Spent wire is wound on a spool outside a machine's wall. This part joins the spool to its drive shaft. Distances run outward from the wall.
- Shaft: 25 mm, ending at 139.5, with an 8 x 7 x 40 key centred at 54. Torque 65 Nm, 100 Nm at peak.
- A 6005 bearing's face is at 28, flush with its fixed housing. A washer and an M8 screw on the shaft's end clamp the part against the bearing.
- The spool is live. An insulating disc, 90 mm across with a 45 mm bore, seats at 132, and four M6 screws on a 68 mm circle hold it, in insulating bushes 8.9 mm in diameter.
- The part goes into the spool from behind, through a 100 mm hole.
- A full spool weighs about 50 kg.

Sixty a year.

The spool hangs from its outer end, so the hub is a long sleeve with a flange near the front. I turn it from C45, 112 mm long, with a 25 mm bore that guides it along the shaft.

It ends at 140 mm, 0.5 mm beyond the shaft, so the end screw really clamps it. At the other end a 31.5 mm nose holds the 45 mm barrel 2 mm off the bearing and its housing. It stays within the bearing's 32 mm inner ring. A 36 mm nose, whose face is 35 mm across inside its chamfer, would reach 1.5 mm past that ring all round, with no gap to the seal or shield that stands still there, and could rub. The keyway, whose floor is 15.8 mm from the axis, slots the nose, which does no harm, as the key only starts at 34.

The flange is 90 x 10 mm, which passes the spool's 100 mm hole and backs the whole insulating disc. A 44.95 mm spigot in front centres the disc. Four 9 mm holes take the bushes; at 100 Nm each carries about 735 N.

The keyway runs right through because it is broached. On 32 x 3 mm of the key's flank, the peak torque gives 83 N/mm².

The model, in FreeCAD:

```python
"""Spool hub."""

import math
import FreeCAD as App
import Part
from FreeCAD import Vector

Z = Vector(0, 0, 1)
KEYWAY = {17: (5, 10.8), 25: (8, 15.8)}  # DIN 6885 hubs: width, and floor from the axis
SPOOL_OUT = (37, 146)
SPOOL_WEB = 10
HUB_D = 45
HUB_FLANGE = (90, 10)
HUB_DISC = 4
HUB_FACE = SPOOL_OUT[1] - SPOOL_WEB - HUB_DISC
HOUSING_NOSE = 28
SPOOL_END = 140


def level(points, z):
    return [Vector(u, v, z) for u, v in points]


def circle(d, count, start=0):
    return [(d / 2 * math.cos(a), d / 2 * math.sin(a)) for a in (math.radians(start + 360 * k / count) for k in range(count))]


HUB_SCREWS = circle(68, 4, 45)


def block(x, y, z):
    """A box between limits; a single number is a half width."""
    x, y, z = (sorted(v) if isinstance(v, tuple) else (-v, v) for v in (x, y, z))
    return Part.makeBox(x[1] - x[0], y[1] - y[0], z[1] - z[0], Vector(x[0], y[0], z[0]))


def drill(d, points, way, depth):
    return [Part.makeCylinder(d / 2, depth, p, way) for p in points]


def turned(profile):
    """A profile of (radius, z) revolved about z."""
    points = [Vector(0, r, z) for r, z in profile]
    face = Part.Face(Part.makePolygon(points + points[:1]))
    return face.revolve(Vector(0, 0, 0), Z, 360)


def steps_outline(start, steps, edge, way):
    """Radius and z along steps of (diameter, end), with the standing edges chamfered; way is 1 outside and -1 in a bore."""
    outline, sizes = [], [None, *[d for d, _ in steps], None]
    for before, (d, end), after in zip(sizes, steps, sizes[2:]):
        first, last = (other is None or way * (d - other) > 3 * edge for other in (before, after))
        outline += [(d / 2 - way * edge, start), (d / 2, start + edge)] if first else [(d / 2, start)]
        outline += [(d / 2, end - edge), (d / 2 - way * edge, end)] if last else [(d / 2, end)]
        start = end
    return outline


def stepped(start, steps, bore, edge=0.5):
    """A shaft or bush along z from start; steps are (diameter, end), and the bore is a diameter."""
    end = steps[-1][1]
    inside = steps_outline(start, [(bore, end)], edge, -1)
    return turned(steps_outline(start, steps, edge, 1) + inside[::-1])


def keyway(d, span):
    """On the +y side of a hub's bore."""
    return block(KEYWAY[d][0] / 2, (0, KEYWAY[d][1]), span)


hub = stepped(HOUSING_NOSE, [(31.5, HOUSING_NOSE + 2), (HUB_D, HUB_FACE - HUB_FLANGE[1]), (HUB_FLANGE[0], HUB_FACE), (HUB_D - 0.05, SPOOL_END)], 25)
hub = hub.cut(keyway(25, (HOUSING_NOSE, SPOOL_END)))  # keyed hub 25
hub = hub.cut(drill(9, level(HUB_SCREWS, HUB_FACE), -Z, HUB_FLANGE[1]))

result = hub.removeSplitter()
Part.show(result)
```
